- Turns the arm of a wing servo: 1.08 N m and up to 108 N sideways at a stall, plus pushes along the axis when an arm is fitted.
- Datum: underside of the lower bearing; z runs up.
- Bearings: 2 × 6 × 2.3 mm from z = 0; 5 × 9 × 2.5 mm from z = 10.15, inner ring 5.9 mm outside.
- Driven by an 11-tooth pinion, module 0.3, 25 degrees, shift +0.4, 5.85 mm away, teeth from z = 6.9 to 10.05. Reduction 28:11.
- The pinion's wheel, radius 3.9, turns from z = 5.3 to 6.9; another wheel on the same pin, radius 4.24, from z = 3.6 to 4.1.
- Side walls: 4.55 mm from the axis.
- Angle sensor: D bore 1.6 mm, 1.3 across the flat, z = -3.25 to -0.7. It takes no thrust.
- Stops at ±90 degrees: fixed shoulders at radius 3 to 4.2, z = 2.4 to 5.1, 0.7 mm off the axis toward the pinion.
- Arm: 25-tooth, 5 mm spline, M2.5 screw, above a case face at z = 13.1.
- 4,000 a year.

Gear, stop, spline and sensor drive must keep their angles to each other, so the shaft is one piece, 19.6 mm long. It is moulded in 16MnCr5, the gear is hobbed, and the journals and stub are ground after case-hardening.

The gear has 28 teeth over a 2.9 mm face, where 257 N acts at a stall. Below it the neck is 2.8 mm thick and passes the two neighbouring wheels with 0.55 and 0.21 mm to spare. The stop lug is 1.4 mm wide and reaches 3.6 mm out, inside the gear's 3.7 mm roots, so the hob runs clear of it.

A 5.8 mm hub over the gear faces only the inner ring of the upper bearing. The flat on the stub ends 0.4 mm above the sensor, so a push on the arm goes into the lower bearing.

The spline is 4.9 mm across and stands 3.5 mm proud. With the M2.5 hole in it, its 4.4 mm root section sees about 72 MPa in torsion.

The part in build123d (millimetres):

```python
"""Output shaft; z = 0 is the lower end of its stub, 3 mm below the brief's datum."""

import math
from build123d import *

LOWER_H, MIDDLE_H, TOP_H = 18.3, 9.2, 8
EDGE = 0.2  # chamfer round the stub's end
LEAD_IN, FINE_LEAD_IN = 0.3, 0.15  # chamfers at mouths and ends; the fine one where a wall or a seat has no room for more
BASE_Z = 6.3  # base of the case above the zero of these heights
MIDDLE_Z = BASE_Z + LOWER_H
TOP_Z = MIDDLE_Z + MIDDLE_H
CASE_TOP = TOP_Z + TOP_H
WINDOW_H = 20
WINDOW_Z = BASE_Z + 4.5
MOTOR_TOP = WINDOW_Z + WINDOW_H
MODULE = (0.15, 0.15, 0.2, 0.25, 0.3)
PINION_TEETH = (12, 13, 13, 11, 11)
WHEEL_TEETH = (42, 55, 38, 30, 28)
FACE = (0.45, 0.5, 0.8, 1.6, 2.9)
PRESSURE_ANGLE = (20, 20, 20, 25, 25)
SHIFT = (0.4, 0.4, 0.45, 0.35, 0.4)  # in modules; pinions are shifted out, which leaves a thick rim round the bore
WHEEL_ADDENDUM, WHEEL_DEDENDUM = (1, 1, 1, 0.95, 0.95), 1.25  # in modules
BACKLASH = (0.01, 0.01, 0.01, 0.005, 0.005)  # taken off each tooth; with the gears' play of 0.01 on their pins the output has 0.5 degrees of free play
WHEEL_GAP = 0.2
DECK, BOSS_H = 0.7, 0.15
CENTRES = [MODULE[k] * (PINION_TEETH[k] + WHEEL_TEETH[k]) / 2 for k in (0, 3, 3, 3, 4)]  # three meshes span the same two pins
WHEEL_SHIFT = [a / m - (p + w) / 2 - x for a, m, p, w, x in zip(CENTRES, MODULE, PINION_TEETH, WHEEL_TEETH, SHIFT)]
LEVEL = [MOTOR_TOP + DECK + BOSS_H + WHEEL_GAP * k + sum(FACE[:k]) for k in range(5)]  # underside of each wheel
SPLINE_TEETH, SPLINE_D, SPLINE_ROOT, SPLINE_OUT, SPLINE_CHAMFER = 25, 4.9, 4.4, 3.5, 0.45
SPLINE_MODULE, SPLINE_ANGLE = 0.19, 37.5
ARM_SCREW = 2.5
ARM_SCREW_DEPTH = 5
ARM_SCREW_MOUTH = 2.9
NECK_D, HUB_D, SHAFT_PLAY = 2.8, 5.8, 0.05
STUB_D, STUB_FLAT, STUB_L = 1.6, 1.3, 3  # D stub, a push fit in the potentiometer
STUB_FLAT_L = 2.7  # the flat ends clear of the potentiometer's rotor, so that the lower bearing takes the end thrust
STOP_W, STOP_REACH, STOP_DEPTH = 1.4, 3.6, 2.5  # the lug stays inside the roots of the gear, out of the hob's way
STOP_Z = TOP_Z - STOP_DEPTH
UPPER_BEARING, LOWER_BEARING = (5, 9, 2.5), (2, 6, 2.3)  # MR95 and 692, static ratings 169 and 99 N
TOP_SKIN = 0.45
RELIEF = 0.1
UPPER_BEARING_Z = CASE_TOP - TOP_SKIN - UPPER_BEARING[2]
LOWER_BEARING_Z = STOP_Z - WHEEL_GAP - RELIEF - LOWER_BEARING[2]
SHAFT_Z = LOWER_BEARING_Z - STUB_L


def polar(radius, angle):
    return radius * math.cos(angle), radius * math.sin(angle)


def toothed(module, teeth, pressure_angle, shift, root, tip, thinning=0):
    """The outline of an involute gear with a tooth on +X; one arc, tangent to both flanks, rounds each root."""
    alpha, gap = math.radians(pressure_angle), math.pi / teeth
    base = module * teeth / 2 * math.cos(alpha)
    half = (module * (math.pi / 2 + 2 * shift * math.tan(alpha)) - thinning) / (module * teeth) + math.tan(alpha) - alpha  # of a tooth, on the base circle

    def flank(roll, side):
        return polar(base * math.hypot(1, roll), side * (half - roll + math.atan(roll)))

    def lowest(roll):
        """The root radius that an arc leaves if it touches the flanks at this roll angle."""
        turn = roll + gap - half
        return base * (1 / math.cos(turn) - math.tan(turn) + roll)

    top = math.sqrt(tip ** 2 - base ** 2) / base
    foot = min((top * k / 1000 for k in range(1000)), key=lambda roll: abs(lowest(roll) - root))
    with BuildLine(mode=Mode.PRIVATE) as tooth:
        for side in (-1, 1):
            Spline([flank(foot + (top - foot) * k / 4, side) for k in range(5)], tangents=[polar(1, side * (half - roll)) for roll in (foot, top)])
        ThreePointArc(flank(top, -1), (tip, 0), flank(top, 1))
        ThreePointArc(flank(foot, 1), polar(lowest(foot), gap), Vector(flank(foot, -1)).rotate(Axis.Z, 360 / teeth))
    with BuildSketch(mode=Mode.PRIVATE) as outline:
        make_face([edge.rotate(Axis.Z, 360 * k / teeth) for k in range(teeth) for edge in tooth.edges()])
    return outline.sketch


def wheel_radii(mesh):
    """Root and tip."""
    return [MODULE[mesh] * (WHEEL_TEETH[mesh] / 2 + WHEEL_SHIFT[mesh] + height) for height in (-WHEEL_DEDENDUM, WHEEL_ADDENDUM[mesh])]


def wheel_outline(mesh):
    return toothed(MODULE[mesh], WHEEL_TEETH[mesh], PRESSURE_ANGLE[mesh], WHEEL_SHIFT[mesh], *wheel_radii(mesh), BACKLASH[mesh])


def shaft_steps():
    """(diameter, lower end, upper end) of the stub, lower journal, neck, hub, upper journal and spline."""
    ends = [z - SHAFT_Z for z in (SHAFT_Z, LOWER_BEARING_Z, LOWER_BEARING_Z + LOWER_BEARING[2], LEVEL[4], UPPER_BEARING_Z - SHAFT_PLAY, CASE_TOP - FINE_LEAD_IN, CASE_TOP + SPLINE_OUT)]
    return list(zip((STUB_D, LOWER_BEARING[0], NECK_D, HUB_D, UPPER_BEARING[0], SPLINE_D), ends, ends[1:]))


def output_body():
    steps = shaft_steps()
    (_, spline_z, length), gear_z = steps[-1], LEVEL[4] - SHAFT_Z
    with BuildPart() as shaft:
        with BuildSketch(Plane.XZ) as profile:
            for diameter, bottom, top in steps:
                with Locations((0, bottom)):
                    Rectangle(diameter / 2, top - bottom, align=Align.MIN)
            for corner, size in (((STUB_D / 2, 0), EDGE), ((LOWER_BEARING[0] / 2, STUB_L), FINE_LEAD_IN), ((SPLINE_D / 2, length), SPLINE_CHAMFER)):
                chamfer(profile.vertices().sort_by_distance(corner)[0], size)
            Polygon((SPLINE_D / 2, spline_z), (UPPER_BEARING[0] / 2, spline_z - LEAD_IN), (UPPER_BEARING[0] / 2, spline_z), align=None, mode=Mode.SUBTRACT)  # lead-in of the upper journal
        revolve(axis=Axis.Z)
        with BuildSketch(Plane.XY.offset(gear_z)):  # output gear
            add(wheel_outline(4))
        extrude(amount=FACE[4])
        with BuildSketch(Plane.XY.offset(gear_z)):  # stop lug
            Rectangle(STOP_REACH, STOP_W, align=(Align.MIN, Align.CENTER))
        extrude(amount=STOP_Z - LEVEL[4])
        with BuildSketch(Plane.XY.offset(spline_z)):  # grooves of the spline
            Circle(SPLINE_D)
            add(toothed(SPLINE_MODULE, SPLINE_TEETH, SPLINE_ANGLE, 0, SPLINE_ROOT / 2, UPPER_BEARING[0] / 2, BACKLASH[0]), mode=Mode.SUBTRACT)
        extrude(amount=length - spline_z, mode=Mode.SUBTRACT)
        with Locations((STUB_FLAT - STUB_D / 2, 0, 0)):  # flat that turns the potentiometer
            Box(STUB_D, STUB_D, STUB_FLAT_L, align=(Align.MIN, Align.CENTER, Align.MIN), mode=Mode.SUBTRACT)
    return shaft.part


with BuildPart() as shaft:
    add(output_body())
    with Locations((0, 0, shaft_steps()[-1][2])):
        CounterSinkHole(ARM_SCREW / 2, ARM_SCREW_MOUTH / 2, ARM_SCREW_DEPTH, 90)

result = shaft.part
```
